A servo's housing, 40.5 × 20 mm in plan, needs a closure for its lower end that also shelters the circuit board. Taking the seam as datum, the board (30.4 × 17 × 1 mm, with a tongue 8.6 mm wide that reaches 1.2 mm further between two of the screws) has its underside 1.8 mm below, with components hanging from it, and four corner lips of the housing reach 0.8 mm down, 17.7 mm apart over their outsides. Screws of 2 mm with heads 3.8 mm across and 1.66 mm high come from below at ±17.7 and ±7.4 mm from the middle and clamp the whole housing. At one end a rubber grommet with a neck 6 mm wide, 3.6 mm high and 1.8 mm long must be held with 0.4 mm of squeeze each way. The servo enters a 41 × 20.5 mm opening with this end first. 30,000 a year.

I make it a shallow polycarbonate tray, 5.5 mm high, in a two-plate mould parted at the seam. The floor is 1.2 mm thick, which leaves 2.5 mm under the board for its components.

The clamping force should not bend the tray, so a boss round each screw rises to the seam and passes the load straight into the housing. Ledges beside the bosses stop 0.3 mm short of the board: they keep it from dropping but don't press on it. A rebate takes the housing's lips with about 0.1 mm a side.

The grommet's notch is 5.6 × 3.2 mm and open at the seam, so the cover slips over the grommet's neck and the housing closes the notch.

The lower 4 mm leans in by 16°, which helps the servo find its opening. The screw seats are only 1.2 mm deep, so the heads stand 0.46 mm proud and serve as feet. The leaning walls carry a band of hatching 0.1 mm deep. If its grooves ended square, their lower ends would catch in the mould by that 0.1 mm, so these ends slope out over 0.3 mm, as the grooves' flanks do; that leaves them nearly 3° of draft.

CAD program (CadQuery, mm):

```python
"""Bottom cover. Origin: the middle of its underside."""

import math
import cadquery as cq

LENGTH, WIDTH, CORNER, WALL = 40.5, 20, 1.5, 1.2
LOWER_SEAM = 5.5
SEAM_BREAK = 0.15
DRAFT = 0.6
LIP_X = 14.4
LIP_Y = 7.5
LIP_INSET = 1.15
LIP_HIGH = 0.8
GAP = 0.3
BREAK = 0.1
COVE = 0.3
SCREW_X = 17.7
SCREW_Y = 7.4
SCREW_CLEAR = 2.2
SCREW_BOSS = 4.2
BEVEL_TOP, BEVEL_ANGLE = 4, 16
SEAT_HIGH, SEAT_D = 1.2, 4.4
HATCH_PITCH, HATCH_WIDE, HATCH_DEEP, HATCH_ANGLE, HATCH_LOW, HATCH_HIGH = 1.05, 0.6, 0.1, 45, 0.5, 3.7
BOARD_THICK = 1
FORK_WIDE = 8.6
NOTCH_WIDE, NOTCH_HIGH, NOTCH_WALL = 5.6, 3.2, 1.8
BOARD_Z = LOWER_SEAM - LIP_HIGH - BOARD_THICK
SCREWS = [(i * SCREW_X, j * SCREW_Y) for i in (-1, 1) for j in (-1, 1)]


def tan(degrees):
    return math.tan(math.radians(degrees))


def drafted(length, width, corner, z, amount, angle=DRAFT, at=((0, 0),)):
    """Level rectangles extruded up or down, narrowing by the angle on their way."""
    if angle < 0:  # widening: start from the wide end instead
        grow = abs(amount) * tan(-angle)
        length, width = length + 2 * grow, width + 2 * grow
        corner = corner + grow if corner else 0
        z, amount, angle = z + amount, -amount, -angle
    plan = cq.Sketch().rect(length, width)
    if corner:
        plan = plan.vertices().fillet(corner).reset()
    return cq.Workplane("XY", origin=(0, 0, z)).pushPoints(list(at)).placeSketch(plan).extrude(amount, taper=angle)


def corner_blocks(z, d):
    """Round each case screw a boss that runs out into both walls, from a height down to the underside."""
    middles = [(x + math.copysign(d / 2, x), y + math.copysign(d / 2, y)) for x, y in SCREWS]
    return drafted(2 * d, 2 * d, d / 2, z, -z, -2 * DRAFT, middles)


def corner_ribs(z):
    """Beside each corner boss a rib on the long wall, as a ledge under a corner of the board."""
    middles = [(i * (LIP_X + WIDTH / 2), j * (LIP_Y + WIDTH / 2)) for i in (-1, 1) for j in (-1, 1)]
    return drafted(WIDTH, WIDTH, 0, z, -z, -2 * DRAFT, middles)


def hatch(length, reach):
    """The slanted grooves on one leaning wall; the wall looks toward -Y, reach from the middle."""
    wall = cq.Plane(origin=(0, -reach, BEVEL_TOP), xDir=(1, 0, 0), normal=(0, -1, -tan(BEVEL_ANGLE)))
    high = HATCH_HIGH - HATCH_LOW
    half = high / math.sin(math.radians(HATCH_ANGLE)) / 2
    count = int((length - high / tan(HATCH_ANGLE)) / HATCH_PITCH) + 1
    # the lower end slopes out as the flanks do, so that the mould draws off it
    ends = (
        cq.Workplane("XZ")
        .polyline([(-half - HATCH_WIDE, 2 * HATCH_DEEP), (HATCH_WIDE - half, -2 * HATCH_DEEP), (half, -2 * HATCH_DEEP), (half, 2 * HATCH_DEEP)])
        .close()
        .extrude(2 * HATCH_WIDE, both=True)
    )
    groove = (
        cq.Workplane("YZ")
        .polyline([(-HATCH_WIDE, HATCH_DEEP), (0, -HATCH_DEEP), (HATCH_WIDE, HATCH_DEEP)])
        .close()
        .extrude(half + HATCH_WIDE, both=True)
        .intersect(ends)
        .solids()
        .val()
    )
    middle = (HATCH_HIGH + HATCH_LOW) / 2 - BEVEL_TOP
    return [
        groove.moved(cq.Location(wall) * cq.Location((((k - (count - 1) / 2) * HATCH_PITCH), middle, 0), (0, 0, 1), HATCH_ANGLE))
        for k in range(count)
    ]


def tray_room():
    """The hollow of the bottom cover: a tray, a rebate for the housing's lips, screw bosses up to the seam, and ledges under the board."""
    inset = WALL + 2 * BREAK
    tray = drafted(LENGTH - 2 * inset, WIDTH - 2 * inset, CORNER, BOARD_Z, WALL - BOARD_Z, BEVEL_ANGLE)
    tray = tray.faces("<Z").edges().fillet(COVE)
    inset = LIP_INSET - BREAK
    rebate = drafted(LENGTH - 2 * inset, WIDTH - 2 * inset, CORNER - inset, BOARD_Z, LOWER_SEAM - BOARD_Z, -DRAFT)
    notch_wall = drafted(2 * NOTCH_WALL - BREAK, FORK_WIDE, 0, LOWER_SEAM, -LOWER_SEAM, -DRAFT, [(-LENGTH / 2, 0)])
    return (
        tray.union(rebate)
        .cut(corner_blocks(LOWER_SEAM, SCREW_BOSS + BREAK))
        .cut(corner_ribs(BOARD_Z - GAP))
        .cut(corner_blocks(SEAT_HIGH + WALL, SEAT_D + 2 * WALL))
        .cut(notch_wall)
    )


def lead_notch():
    return drafted(3 * NOTCH_WALL, NOTCH_WIDE, 0, LOWER_SEAM - NOTCH_HIGH, NOTCH_HIGH, -DRAFT, [(-LENGTH / 2, 0)])


cover = (
    cq.Workplane("XY", origin=(0, 0, BEVEL_TOP))
    .rect(LENGTH, WIDTH)
    .extrude(LOWER_SEAM - BEVEL_TOP)
    .edges("|Z")
    .fillet(CORNER)
    .faces(">Z")
    .edges()
    .chamfer(SEAM_BREAK)
    .union(drafted(LENGTH, WIDTH, CORNER, BEVEL_TOP, -BEVEL_TOP, BEVEL_ANGLE))
    .cut(corner_blocks(SEAT_HIGH, SEAT_D))
)
for turn, length, reach in ((0, 2 * SCREW_X, WIDTH / 2), (90, 2 * SCREW_Y, LENGTH / 2)):
    grooves = hatch(length - SEAT_D, reach)
    for half in (0, 180):
        turned = [groove.rotate(cq.Vector(0, 0, 0), cq.Vector(0, 0, 1), turn + half) for groove in grooves]
        cover = cover.cut(cq.Workplane("XY").newObject(turned))

# Inside: tray, notch for the lead's grommet, screw holes
cover = cover.cut(tray_room()).cut(lead_notch())
hole_high = LOWER_SEAM - SEAT_HIGH
holes = [
    cq.Solid.makeCone(SCREW_CLEAR / 2, SCREW_CLEAR / 2 + hole_high * tan(DRAFT), hole_high, cq.Vector(x, y, SEAT_HIGH))
    for x, y in SCREWS
]
cover = cover.cut(cq.Workplane("XY").newObject(holes))

result = cover
```
